On top of a patrol robot's mast sits a wide camera housing. Your part joins the two, carries one camera of its own and keeps jets out. Forty are needed each year.

Datum: the mast tube's top end, z up. The tube is 120 mm outside with a 114 mm bore and a chamfered mouth. Three 3.5 mm tapping screws pass through its wall at z −12, 120° apart, the first facing forward.

The housing rests at z 182 on three tapping screws, on a 95 mm radius, at the same bearings. Its skirt reaches down to z 130 with a 214.8 mm bore. At the rear it is cut away round the camera up to z 180, 56 mm wide at the top and 114 mm at the lower edge. The camera looks rearward at z 154. It has an M24 barrel with two flats 22 mm apart, a 31 mm bezel, and must stay level.

Two cable bundles hang down the mast and need holding. A pan-tilt camera stands on the housing, with its top at z 452. A 200 N push there can put 90 N·m on the joint with the tube. Outdoors, −30 to +40 °C.

The part flares from 114 to 214 mm and has bosses inside and a sunk seat outside. Printing it in PA12 makes that in one piece without a mould; paint finishes it.

- **Joint:** a 113.6 mm spigot goes 30 mm into the tube. A 108 × 3 O-ring sits below the screws in a groove that leaves 2.4 mm, a 20% squeeze. On its way in it crosses the tube's three screw holes, so their inner edges must be rounded and the ring greased. The spigot's own screw holes stop 1.2 mm short of the inside, so no water follows them.
- **Strength:** 90 N·m on a 120 mm neck about 4 mm thick is near 2 MPa.
- **Top:** the rim is 214 mm across, 0.4 mm inside the skirt all round. A bead of sealant closes that gap against jets. Three blocks take the housing's screws.
- **Camera:** a flat seat sunk in a cone, with a hole that has two flats to keep it level.
- **Cables:** a 4 mm bar crosses the neck, with four slots for ties.

The model, in CadQuery:

```python
"""Camera cup, drawn about the mast's axis with y forward. Heights are from the floor: the tube's top end, the brief's z 0, is at 1258."""

import cadquery as cq

MAST_R = 60
GROOVE = 2.4  # from the tube's bore to the groove's floor, for an O-ring of 3 mm cord


def outline(corners):
    """A sketch through corners (x, y), or (x, y, radius) where they are rounded."""
    points = [c[:2] for c in corners]
    sketch = cq.Sketch().polygon([*points, points[0]])
    for corner in corners:
        if len(corner) > 2:
            x, y, radius = corner
            sketch = sketch.vertices(cq.selectors.NearestToPointSelector((x, y, 0))).fillet(radius).reset()
    return sketch


PILOT = 2.8
CAMERA_D = 24
CAMERA_FLATS = 22


def camera_hole():
    """Two flats keep the camera level."""
    return cq.Sketch().circle(CAMERA_D / 2 + 0.2).rect(CAMERA_FLATS + 0.2, 2 * CAMERA_D, mode="i")


MAST_WALL = 3
MAST_TOP = 1258
CUP_SCREW_Z = 1246
CUP_RING_Z = 1235
HEAD_SCREW_ANGLES = (90, 210, 330)
CUP_TOP = 1440
POSITION_CAMERA = (0, -104, 1412)
RING_SCREW_R = 95
CUP_BAR_Z = 1275


def camera_dimple():
    """The cone round a camera's seat, and its hole."""
    cone = cq.Solid.makeCone(16.5, 30, 10, cq.Vector(*POSITION_CAMERA), cq.Vector(0, -1, 0))
    hole = cq.Workplane("XZ", origin=POSITION_CAMERA).placeSketch(camera_hole()).extrude(-10)
    return hole.union(cq.Workplane(obj=cone))


spigot = MAST_R - MAST_WALL - 0.2
profile = outline([
    (spigot - 1, 1228), (spigot, 1229), (spigot, MAST_TOP), (64, MAST_TOP), (88, 1282, 30), (102, 1372, 200), (106, 1400), (107, CUP_TOP),
    (104, CUP_TOP), (103, 1400), (99, 1372, 200), (85, 1284, 27), (62, 1262), (spigot - 12, 1262), (spigot - 12, 1228),
])
part = cq.Workplane("XZ").placeSketch(profile).revolve(360, (0, 0, 0), (0, 1, 0))

groove = (
    cq.Workplane("XY", origin=(0, 0, CUP_RING_Z - 2))
    .circle(MAST_R)
    .circle(MAST_R - MAST_WALL - GROOVE)
    .extrude(4)
)
part = part.cut(groove)

# the mast's cables are tied to this bar
bar = cq.Workplane("XY", origin=(0, 0, CUP_BAR_Z - 2)).box(120, 4, 24)
slots = (
    cq.Workplane("XY", origin=(0, 0, CUP_BAR_Z - 4))
    .pushPoints([(x, 0) for x in (-15, -5, 5, 15)])
    .rect(4, 4)
    .extrude(8)
)
part = part.union(bar).cut(slots)

for angle in HEAD_SCREW_ANGLES:
    pilot = cq.Workplane("YZ", origin=(46, 0, CUP_SCREW_Z)).circle(PILOT / 2).extrude(15)
    part = part.cut(pilot.rotate((0, 0, 0), (0, 0, 1), angle))

top = cq.Workplane("XY", origin=(0, 0, CUP_TOP))
part = part.union(top.polarArray(97, 90, 360, 3).rect(16, 12).extrude(-12))
part = part.cut(top.polarArray(RING_SCREW_R, 90, 360, 3).circle(PILOT / 2).extrude(-12))

part = part.union(cq.Workplane("XZ", origin=POSITION_CAMERA).circle(20).extrude(-6))
part = part.cut(camera_dimple())

result = part
```
